At the top of a 6 mm upright tube on a spraying drone, a satellite antenna with a compass needs a level seat. The antenna's flat underside is 44 mm across and centred on the tube, and its 3 mm lead leaves it straight down, 20 mm from the axis, then bends in below the seat and is tied to the tube 26 mm under the tube's top end. A hand may push the antenna sideways with 10 N, the seat must not disturb the compass, rain and spray reach it, and 200 are needed a year.

It takes a flat disc with a socket below, all round one axis, so it is turned from 6061 bar. Aluminium leaves the compass alone, and anodising keeps the spray off it.

The disc is 36 mm across. That is as wide as the lead allows: the lead's near side is 18.5 mm from the axis, which leaves 0.5 mm. It still gives about 1,000 mm² of flat face for adhesive tape, all within the antenna's 44 mm flat.

Below it a 10 mm boss has a blind bore of 6.1 mm, 12 mm deep. The 0.1 mm of play is for adhesive, and two diameters of depth keep the disc square to the tube. The tube's end stops on a 3 mm floor, which sets the height without measuring.

The rim is 2 mm thick, and the underside slopes in to the boss. That saves weight at the top of the post and puts the metal where a sideways push bends the disc most.

The model, in CadQuery:

```python
"""Mast head."""

import cadquery as cq

MAST_SEAT_D = 6.1
HEAD_D = 36
HEAD_T = 3
HEAD_BOSS_D = 10
HEAD_H = 15

HEAD_SECTION = [
    (0, HEAD_T), (HEAD_D / 2, HEAD_T), (HEAD_D / 2, 1), (HEAD_BOSS_D / 2 + 3, -1), (HEAD_BOSS_D / 2, -5), (HEAD_BOSS_D / 2, HEAD_T - HEAD_H + 1), (HEAD_BOSS_D / 2 - 1, HEAD_T - HEAD_H),
    (MAST_SEAT_D / 2, HEAD_T - HEAD_H), (MAST_SEAT_D / 2, 0), (0, 0),
]

result = cq.Workplane("XZ").polyline(HEAD_SECTION).close().revolve(360, (0, 0), (0, 1))
```
